Three of these bushes, 60,000 a year, support hardened steel shafts in the nylon housing of a small greased gearbox. Each sits in a blind seat 3.97 mm in diameter and 2.9 mm deep; one holds the end of a standing pin of 1.985 mm that pushes sideways with up to 300 N, and the other two carry journals of 1.96 mm that turn at up to 860 rpm and load them with up to about 110 N. Gears run close to the open face of every seat and must touch the bush before they touch the nylon, with the nearest gear face 0.15 mm above the seat's mouth.

One size for all three places saves a second part and any mix-up, so the bore is 2.0 mm. That gives the standing pin 0.015 mm of play and the turning journals 0.04 mm, enough for them to lean a little between two separately moulded seats.

Brass runs well against hardened steel with grease, and it turns, knurls and reams quickly from bar. The 4 mm outside is 0.03 mm tight in the nylon, and its knurl keeps it from turning. It spreads the pin's 300 N to about 26 MPa; the bare pin would press twice as hard.

At 3 mm long in a 2.9 mm seat, the bush stands 0.1 mm proud. Its end face becomes the thrust face, and the nearest gear still has 0.05 mm of freedom. Both ends have the same chamfers, 0.15 mm outside and 0.3 mm in the bore, so it can go in either way up.

The model, in FreeCAD:

```python
"""Pin bush. Its outside is knurled to bite into the plastic; the knurl is drawn plain"""

import FreeCAD as App
import Part
from FreeCAD import Vector

LEAD_IN = 0.3
EDGE_BREAK = 0.15
BUSH_BORE = 2.0
BUSH_D = 4.0
BUSH_L = 3.0


def rims(shape, diameter):
    """The circular edges of that diameter."""
    return [e for e in shape.Edges
            if isinstance(e.Curve, Part.Circle) and abs(2 * e.Curve.Radius - diameter) < 0.001]


bush = Part.makeCylinder(BUSH_D / 2, BUSH_L)
bush = bush.cut(Part.makeCylinder(BUSH_BORE / 2, BUSH_L + 2, Vector(0, 0, -1)))
bush = bush.makeChamfer(EDGE_BREAK, rims(bush, BUSH_D))
bush = bush.makeChamfer(LEAD_IN, rims(bush, BUSH_BORE))

result = bush
Part.show(result)
```
